Please close the top end of an upright nitrogen manifold. The manifold is a square tube in stainless steel 304, 25.4 mm outside with a 1.6 mm wall and 3 mm outer corner radii, sawn square. Take its end face and centreline as datum. Inside is dry nitrogen at no more than 1 bar above the room. The closure is permanent and must be gas tight, and nothing else fastens to it. The manifold stays near room temperature. We build 150 a year.

The pressure pushes with only 0.1 x 22.2², about 50 N, so the joint matters more than the plate. A flat blank welded all round is the simplest tight closure, and the tube's own 304 avoids a mixed weld.

I make it 24.4 mm square with 2.5 mm corners. That sets it back 0.5 mm from the tube's outside on every edge, leaving a small ledge for the weld bead, while it still rests on 1.1 mm of the tube's wall.

The sheet is 3.04 mm thick. Bending under 1 bar is only a few MPa, and the edge is thick enough to take the weld's heat beside the thinner tube. The blank is laser cut, tumbled to take off the burr, and passivated together with the welded manifold.

The part in build123d (millimetres):

```python
"""Nitrogen header cap."""

from build123d import *

WALL = 3.04
THIN_TUBE_R = 3
GAS_HEADER = 25.4
CAP_INSET = 0.5
X, Y, Z = Vector(1, 0, 0), Vector(0, 1, 0), Vector(0, 0, 1)
ORIGIN = [(0, 0)]


def rounded(w, h, r=0, places=ORIGIN):
    with BuildSketch() as shape:
        with Locations(*places):
            RectangleRounded(w, h, r) if r > 0 else Rectangle(w, h)
    return shape.sketch


def across(axis, level):
    """The sketch plane across an axis: (y, z) across x, (x, z) across y, (x, y) across z."""
    return {"x": Plane.YZ.offset(level), "y": Plane.XZ.offset(-level), "z": Plane.XY.offset(level)}[axis]


def prism(sketch, axis, span, mode=Mode.ADD):
    extrude(across(axis, min(span)) * sketch, max(span) - min(span), dir={"x": X, "y": Y, "z": Z}[axis], mode=mode)


width = GAS_HEADER

with BuildPart() as part:
    prism(rounded(width - 2 * CAP_INSET, width - 2 * CAP_INSET, THIN_TUBE_R - CAP_INSET), "z", (0, WALL))

result = part.part
```
